Needed: the output shaft of a small servo, turning 60° each way. It takes 0.42 N m at stall, with 42 N sideways at z 10.26. Heights in mm from the case's deck.

- Horn: 15-tooth, 3.9 spline, M2 screw; tip at z 10.66. The cover's hole is 4.2, its top z 7.26.
- Ball bearing: bore 4, z 4.8 to 6.8, inner ring 4.84 outside.
- Bush: bore 1.5, z -2.9 to -0.4.
- End play 0.05.
- Driving pinion: 8 teeth, module 0.3, 25°, shift +0.5, centres 4.5, teeth from z 2.05 to 4.75. Ratio 22:8. Chamber 7.1 wide.
- Wheels on the pinion's axis, up to 6.8 across, lie between z -0.3 and 2.05.
- Stop posts, top z 1.8: flat faces 1.0 off the axis, at 70° either side of mid-travel, where the lug points straight away from the driving pinion. Between the posts the deck is raised to z 0.5.
- Sensor hub: D-hole 1.45, flat 0.4 off-axis, z -5.5 to -3.3. At mid-travel the flat lies 90° anticlockwise from the lug, seen from above.

Quantity: 5,000 a year.

Spline, wheel and both journals must run true to one another, so they are one piece of stainless 420. It is turned, milled and hobbed, hardened to 52 HRC, then ground on journals and shoulders.

- **Wheel:** 22 teeth, 6.92 over the tips, 2.55 wide. Stall puts 420 / 3.3 = 127 N on the teeth.
- **Neck:** the neighbouring wheels leave a radius of 1.1, so it is 2.0 in diameter.
- **Stop lug:** as wide as the neck and reaching 2.5 from the axis, it stays inside the root circle, where the hob passes over it.
- **Journals:** 3.995 and 1.49. The 4.7 shoulder touches only the bearing's inner ring.
- **Spline:** the vees are milled and run out in a 3.1 neck. Torsion there is about 87 MPa, taking the M2 thread as a 2.0 bore.
- **Tail:** 0.04 over the sensor's hole, with a matching flat, so the reading has no play.

The part in CadQuery (millimetres):

```python
"""Output gear. Origin: on the axis, at the deck; the stop lug points to -y."""

import math
import cadquery as cq

HEIGHT = 23.26
LEAD_IN = 0.1
MOTOR_L, MOTOR_LIP = 15, 1
TOP_H = HEIGHT - MOTOR_L - MOTOR_LIP
MODULE, PRESSURE_ANGLE, DEDENDUM, HOB_ROUND = 0.3, 25, 1.25, 0.25  # the last two in modules
WHEEL_THINNED = 0.04  # room for runout and for the seats' scatter; it comes off the wheel, since the pinion's tips are narrow
OUTPUT_WHEEL = (22, -0.5, 6.92, WHEEL_THINNED)  # count, shift, tip_d, thinned
THIN_FACE, FOURTH_FACE, OUTPUT_FACE, GAP, END_PLAY, CAN_GAP = 0.45, 1.25, 2.55, 0.1, 0.05, 0.15
MESH_1 = CAN_GAP - MOTOR_LIP
MESH_2 = MESH_1 + THIN_FACE + GAP
MESH_3 = MESH_2 + THIN_FACE + GAP
MESH_4 = MESH_3 + THIN_FACE + GAP
MESH_5 = MESH_4 + FOURTH_FACE + GAP
FLOOR_B = MESH_2 - GAP
CEILING_B = MESH_5 + OUTPUT_FACE + GAP
RUNNING = 0.01
SPLINE_TEETH, SPLINE_D, SPLINE_ROOT_D, SPLINE_ANGLE, SPLINE_OUT, SPLINE_CHAMFER = 15, 3.9, 3.2, 75, 3.4, 0.4
HORN_SCREW_D, HORN_SCREW_PITCH, HORN_SINK_D = 2, 0.4, 2.1
HORN_TAPPED, HORN_DRILLED, RUN_OUT_D, RUN_OUT_W = 3.5, 4.5, 3.1, 0.4  # the spline's grooves run out in a neck over the journal
UPPER_BEARING, LOWER_BUSH = (4, 7, 2), (1.5, 3, 2.5)
JOURNAL_SLIP = 0.005
JOURNAL_D, TAIL_D = UPPER_BEARING[0] - JOURNAL_SLIP, LOWER_BUSH[0] - RUNNING
SHOULDER_D, NECK_D = 4.7, 2
LUG_REACH = 2.5
LUG_R = 0.2
SHOULDER_TOP, JOURNAL_TOP, SPLINE_TOP = CEILING_B - END_PLAY, CEILING_B + UPPER_BEARING[2], TOP_H + SPLINE_OUT
OUTPUT_TURN = -90  # turns the lug to -y; a tooth of the spline and the tail's flat face +x
REGISTER_H = 0.5
BUSH_TOP = FLOOR_B
DECK_T = 3.8
POT_T = 2.2
POT_SUNK = 0.5
POT_HOLE_D = 1.45
POT_FLAT = 0.4
TAIL_FLAT = POT_FLAT + (TAIL_D - POT_HOLE_D) / 2  # the plastic hub grips round and flat alike, so that the reading has no play
POT_TOP = POT_SUNK - DECK_T
TAIL_END = POT_TOP - POT_T + GAP
DRILL_POINT = 118


def polar(radius, angle):
    return radius * math.cos(angle), radius * math.sin(angle)


def toothed(count, shift, tip_d, thinned):
    """The outline of a hobbed gear, with a tooth on +x: involute flanks, and the fillets that the hob's rounded tips leave."""
    slope, rolling, nose = math.radians(PRESSURE_ANGLE), MODULE * count / 2, HOB_ROUND * MODULE
    base, tip, pitch = rolling * math.cos(slope), tip_d / 2, 2 * math.pi / count
    sunk = MODULE * (DEDENDUM - shift) - nose
    aside = (math.pi * MODULE / 2 + thinned) / 2 - (DEDENDUM * MODULE - nose) * math.tan(slope) - nose / math.cos(slope)

    def involute(radius):
        lean = math.acos(base / radius)
        thickness = MODULE * (math.pi / 2 + 2 * shift * math.tan(slope)) - thinned
        return radius, thickness / (2 * rolling) + math.tan(slope) - slope - math.tan(lean) + lean

    def trochoid(normal):
        depth = sunk + nose * math.sin(normal)
        along = depth / math.tan(normal)
        return math.hypot(rolling - depth, along), pitch / 2 - (aside - sunk / math.tan(normal)) / rolling - math.atan2(along, rolling - depth)

    root = [trochoid(math.pi / 2 + (slope - math.pi / 2) * k / 5) for k in range(6)]
    start = root[-1][0]
    flank = [involute(start + (tip - start) * (k / 5) ** 1.5) for k in range(6)]
    root[-1] = flank[0]

    outline = cq.Workplane("XY")
    for k in range(count):
        middle = pitch * k
        outline = (
            outline
            .spline([polar(radius, middle - angle) for radius, angle in root])
            .spline([polar(radius, middle - angle) for radius, angle in flank])
            .threePointArc(polar(tip, middle), polar(tip, middle + flank[-1][1]))
            .spline([polar(radius, middle + angle) for radius, angle in reversed(flank)])
            .spline([polar(radius, middle + angle) for radius, angle in reversed(root)])
            .threePointArc(polar(root[0][0], middle + pitch / 2), polar(root[0][0], middle + pitch - root[0][1]))
        )
    return outline.close()


def point_length(diameter):
    return diameter / 2 / math.tan(math.radians(DRILL_POINT / 2))


def drilled(diameter, depth):
    """A blind hole down from z = 0, with the drill's point."""
    return (
        cq.Workplane("XZ")
        .polyline([(0, 0), (0, -depth - point_length(diameter)), (diameter / 2, -depth), (diameter / 2, 0)])
        .close()
        .revolve(360, (0, 0, 0), (0, 1, 0))
    )


def turned(profile):
    """A round body about z from its profile: (diameter, height), from one end to the other."""
    return (
        cq.Workplane("XZ")
        .polyline([(0, profile[0][1]), *[(d / 2, z) for d, z in profile], (0, profile[-1][1])])
        .close()
        .revolve(360, (0, 0, 0), (0, 1, 0))
    )


def spline_grooves():
    """The vees between the teeth; a tooth lies on +x."""
    root, tip = SPLINE_ROOT_D / 2, JOURNAL_D / 2
    half = (tip - root) * math.tan(math.radians(SPLINE_ANGLE / 2))
    bottom = JOURNAL_TOP + RUN_OUT_W / 2
    groove = (
        cq.Workplane("XY", origin=(0, 0, bottom))
        .polyline([(root, 0), (tip, -half), (tip, half)])
        .close()
        .extrude(SPLINE_TOP - bottom)
        .val()
    )
    return (
        cq.Workplane("XY")
        .polarArray(0, 180 / SPLINE_TEETH, 360, SPLINE_TEETH)
        .eachpoint(lambda loc: groove.moved(loc))
    )


# The output from its lower end up to the lug.
tail = turned([
    (TAIL_D - 2 * LEAD_IN, TAIL_END), (TAIL_D, TAIL_END + LEAD_IN), (TAIL_D, BUSH_TOP), (NECK_D, BUSH_TOP), (NECK_D, REGISTER_H + GAP),
])

# The output from the spline's tip down to the wheel.
head = turned([
    (SPLINE_D - 2 * SPLINE_CHAMFER, SPLINE_TOP), (SPLINE_D, SPLINE_TOP - SPLINE_CHAMFER), (SPLINE_D, JOURNAL_TOP), (JOURNAL_D, JOURNAL_TOP - LEAD_IN),
    (JOURNAL_D, SHOULDER_TOP), (SHOULDER_D, SHOULDER_TOP), (SHOULDER_D + 2 * LEAD_IN, MESH_5 + OUTPUT_FACE),
])

run_out = (
    cq.Workplane("XY", origin=(0, 0, JOURNAL_TOP))
    .circle(SHOULDER_D / 2)
    .circle(RUN_OUT_D / 2)
    .extrude(RUN_OUT_W)
)

wheel = toothed(*OUTPUT_WHEEL).extrude(OUTPUT_FACE).translate((0, 0, MESH_5))

# The neck with its lug.
lug = (
    cq.Workplane("XY", origin=(0, 0, REGISTER_H + GAP))
    .moveTo(0, NECK_D / 2)
    .threePointArc((-NECK_D / 2, 0), (0, -NECK_D / 2))
    .lineTo(LUG_REACH, -NECK_D / 2)
    .lineTo(LUG_REACH, NECK_D / 2)
    .close()
    .extrude(MESH_5 - REGISTER_H - GAP)
    .edges("|Z and >X")
    .fillet(LUG_R)
    .rotate((0, 0, 0), (0, 0, 1), OUTPUT_TURN)
)

tail_flat = (
    cq.Workplane("XY")
    .box(NECK_D, NECK_D, POT_T + GAP, centered=(False, True, False))
    .translate((TAIL_FLAT, 0, POT_TOP - POT_T))
)

gear = (
    head
    .cut(spline_grooves())
    .cut(run_out)
    .union(wheel)
    .union(lug)
    .union(tail)
    .cut(tail_flat)
    .faces(">Z")
    .workplane(origin=(0, 0, SPLINE_TOP))
    .cskHole(HORN_SCREW_D, HORN_SINK_D, 90, depth=HORN_TAPPED)
    .cut(drilled(HORN_SCREW_D - HORN_SCREW_PITCH, HORN_DRILLED).translate((0, 0, SPLINE_TOP)))
)

result = gear
```
